The stator of our servo motor is a ring of twelve equal teeth, each wound by itself before the ring is closed. Design the sheet from which each tooth is stacked.

Dimensions are from the motor's axis. The closed ring must measure 122.1 outside, to be gripped by a 122 housing bore. The rotor is 77 across and needs a 1 mm air gap. The stack is 50 long. Each tooth takes 31 turns of 1.06 mm wire over an insulator. A 6 mm wide key from the housing reaches in to radius 59 on the centreline of one tooth, and the winding machine also needs a grip on the back. Neighbouring teeth must find their position without a gauge. Peak torque is 14.4 N m. With 10,000 motors and 100 sheets per tooth, that makes 12 million sheets a year.

Twelve million sheets call for a progressive die and strip. I use 0.5 mm M400-50A, coated with bonding varnish so that each stack of 100 holds together without welds that would short the sheets.

Each sheet is a 30° sector. The tooth is 13 wide and spreads to 17.2 at the bore, which holds the coil in and leaves a slot opening of 3 to 4 mm. Wire never has to pass that opening, since the tooth is wound in the open. The slot's floor is straight, so the coil lies flat against the yoke.

A round tongue of 1.2 mm radius on one flank enters a groove with 0.03 more radius on the next tooth. Both sit midway in the yoke's thickness. A 6.1 mm notch in the back serves the winder on every tooth and the key on one, so a single die makes them all.

The model, in CadQuery:

```python
"""Stator lamination. One tooth with its share of the yoke; x is radial. The winder grips the notch in its back, and the frame's key enters that of the top segment."""

import math
import cadquery as cq

KEY = (14, 6, 6)  # DIN 6885 A: long, wide, high
SIDE = 130
STATOR_SEAT_D = 122
STATOR_GRIP = 0.1
POLES = 12
SHEET_T = 0.5
STATOR_D, STATOR_BORE, NOTCH_W = STATOR_SEAT_D + STATOR_GRIP, 79, 6.1
TOOTH_W, TIP_W, TIP_X, NECK_X, YOKE_X, SLOT_R = 13, 17.2, 39.7, 41.3, 53.5, 0.3
TONGUE_R, TONGUE_AT_R, TONGUE_PLAY = 1.2, 58.2, 0.03
HALF = SIDE / 2
NOTCH_X = HALF - KEY[2]


def polar(radius, angle):
    return radius * math.cos(math.radians(angle)), radius * math.sin(math.radians(angle))


half = 180 / POLES
bore_x = math.sqrt((STATOR_BORE / 2) ** 2 - (TIP_W / 2) ** 2)  # where the tip's sides meet the bore
yoke_y = YOKE_X * math.tan(math.radians(half))

lamination = (
    cq.Workplane("XY")
    .moveTo(bore_x, -TIP_W / 2)
    .lineTo(TIP_X, -TIP_W / 2)
    .lineTo(NECK_X, -TOOTH_W / 2)
    .lineTo(YOKE_X, -TOOTH_W / 2)
    .lineTo(YOKE_X, -yoke_y)
    .lineTo(*polar(STATOR_D / 2, -half))
    .threePointArc((STATOR_D / 2, 0), polar(STATOR_D / 2, half))
    .lineTo(YOKE_X, yoke_y)
    .lineTo(YOKE_X, TOOTH_W / 2)
    .lineTo(NECK_X, TOOTH_W / 2)
    .lineTo(TIP_X, TIP_W / 2)
    .lineTo(bore_x, TIP_W / 2)
    .threePointArc((STATOR_BORE / 2, 0), (bore_x, -TIP_W / 2))
    .close()
    .extrude(SHEET_T)
    .edges("|Z")
    .fillet(SLOT_R)
)

notch = cq.Workplane("XY").center(NOTCH_X + NOTCH_W / 2, 0).rect(NOTCH_W, NOTCH_W).extrude(SHEET_T)
tongue = cq.Workplane("XY").center(*polar(TONGUE_AT_R, half)).circle(TONGUE_R).extrude(SHEET_T)
groove = cq.Workplane("XY").center(*polar(TONGUE_AT_R, -half)).circle(TONGUE_R + TONGUE_PLAY).extrude(SHEET_T)

result = lamination.cut(notch).union(tongue).cut(groove)
```
